The pull handle of an appliance door is an ABS moulding, hollow behind. This piece closes the hollow, and the user's fingers press on it. Radii are from the door's centre, heights from its front plane.
- Hollow: curved, between radii of 232.5 and 243.6 mm, 35.2° long, with 2.5 mm radii at its two outer corners.
- Floor: slopes from 4.1 mm height at the inner wall to 7.0 mm at the outer.
- Edges of the hollow: 12.8 mm height outside, falling along the ends to 10 mm at the inner wall, which itself runs on higher. The closed grip should feel like one rounded piece.
- Load: fingers pull with up to 80 N toward the floor of the hollow.
- It must never come off or rattle, in damp air with detergent, and no joint may need time to cure.
- One per door, 200,000 a year.

Since the joint may not need curing, I weld the pad in ultrasonically, and for that it must be ABS like the handle. Two ridges, 0.35 mm high, run along its underside and melt first.

The pull presses the pad onto the floor of the hollow, so the weld only has to keep it in place. The walls of the hollow locate it, with 0.15 mm of play at each side.

A solid bar nearly 11 mm wide would sink and cool slowly. The pad is therefore a channel with walls of 1.8 mm, open toward the floor, and each long wall stands on one of the ridges. Its underside follows the slope of the floor, so both ridges touch together.

The back is gently crowned and ends within about half a millimetre of the handle's edges. Its own edge is rounded by 0.6 mm where the fingers meet it. A two-plate mould makes it.

The model, in CadQuery:

```python
"""Finger pad. Closes the hollow back of the grip, where the fingers pull. It is drawn as moulded, on the two ridges that the weld melts"""

from math import cos, degrees, hypot, radians, sin, tan
import cadquery as cq

WALL = 2.5
RIB_DRAFT = 0.6
OPENING_R = 159
HANDLE_SPAN = 42
TAB_SPAN = 3
CORNER_R = 4
HANDLE_FROM = 180 - HANDLE_SPAN / 2
GRIP_IN, GRIP_OUT, GRIP_Z, GRIP_RISE, GRIP_TOP = 230, 245.5, 1, 4, 13
GRIP_WALL, PAD_WALL, END_WALL, SEAM = 1.5, 1.8, 0.4, 0.15  # END_WALL in degrees; the well's walls locate the pad
RIDGE = 0.35  # energy director under the pad


def slope(angle):
    return tan(radians(angle))


def outline(points):
    """A closed outline; a third number rounds that corner."""
    corners = [p[:2] for p in points]
    sketch = cq.Sketch().polygon([*corners, corners[0]])
    for x, y, radius in (p for p in points if len(p) == 3):
        corner = cq.selectors.NearestToPointSelector((x, y, 0))
        sketch = sketch.vertices(corner).fillet(radius).reset()
    return sketch


def fan(inset, tip, draft=RIB_DRAFT):
    """The handle's angle less inset degrees at each end, as a block that grows from z = tip toward z = 0."""
    start, end, reach = HANDLE_FROM + inset, HANDLE_FROM + HANDLE_SPAN - inset, GRIP_OUT + 30
    corners = [(OPENING_R, start), (reach, start), (reach, end), (OPENING_R, end)]
    return (
        cq.Workplane("XY")
        .polyline([(r * cos(radians(a)), r * sin(radians(a))) for r, a in corners])
        .close()
        .offset2D(tip * slope(draft), "intersection")
        .extrude(tip, taper=draft)
    )


def grip_floor(r):
    return GRIP_Z + WALL + GRIP_RISE * (r - GRIP_IN) / (GRIP_OUT - GRIP_IN)


def grip_sweep(points):
    """This section, turned about Z past both ends of the handle."""
    return (
        cq.Workplane("XZ")
        .placeSketch(outline(points))
        .revolve(HANDLE_SPAN + 2, (0, 0, 0), (0, 1, 0))
        .rotate((0, 0, 0), (0, 0, 1), HANDLE_FROM - 1)
    )


def end_corners(shape):
    """The upright edges at the outer corners of a grip's ends."""
    upright = shape.edges().filter(lambda e: abs(e.tangentAt(0.5).z) > 0.95)
    return upright.sort(lambda e: hypot(e.Center().x, e.Center().y))[-2:]


r0, r1 = GRIP_IN + WALL + SEAM, GRIP_OUT - 0.4 - GRIP_WALL - SEAM
ends = TAB_SPAN + END_WALL + degrees(2 * SEAM / GRIP_OUT)


def crown(inset):
    return [
        (r1 - inset - 0.1, GRIP_TOP + 0.2 - inset),
        (r1 - 4, GRIP_TOP - 0.2 - inset, 8),
        (r0 + inset + 0.1, GRIP_TOP - 3 - 0.5 * inset, 0.6),
    ]


hollow = grip_sweep(
    [(r0 + PAD_WALL - 0.05, 0), (r1 - PAD_WALL + 0.05, 0), *crown(PAD_WALL)]
).intersect(fan(ends + END_WALL, GRIP_TOP))
hollow = end_corners(hollow).fillet(CORNER_R - GRIP_WALL - PAD_WALL)

ridges = [
    (r + dr, grip_floor(r + dr) + up)
    for r in (r0 + PAD_WALL / 2, r1 - PAD_WALL / 2)
    for dr, up in ((-0.45, RIDGE), (-0.1, 0), (0.1, 0), (0.45, RIDGE))
]
pad = grip_sweep(
    [(r0, grip_floor(r0) + RIDGE), *ridges, (r1, grip_floor(r1) + RIDGE), *crown(0)]
).intersect(fan(ends + 0.05, GRIP_TOP + 1))
pad = end_corners(pad).fillet(CORNER_R - GRIP_WALL)
pad = pad.edges(">Z").fillet(0.6)

result = pad.cut(hollow)
```
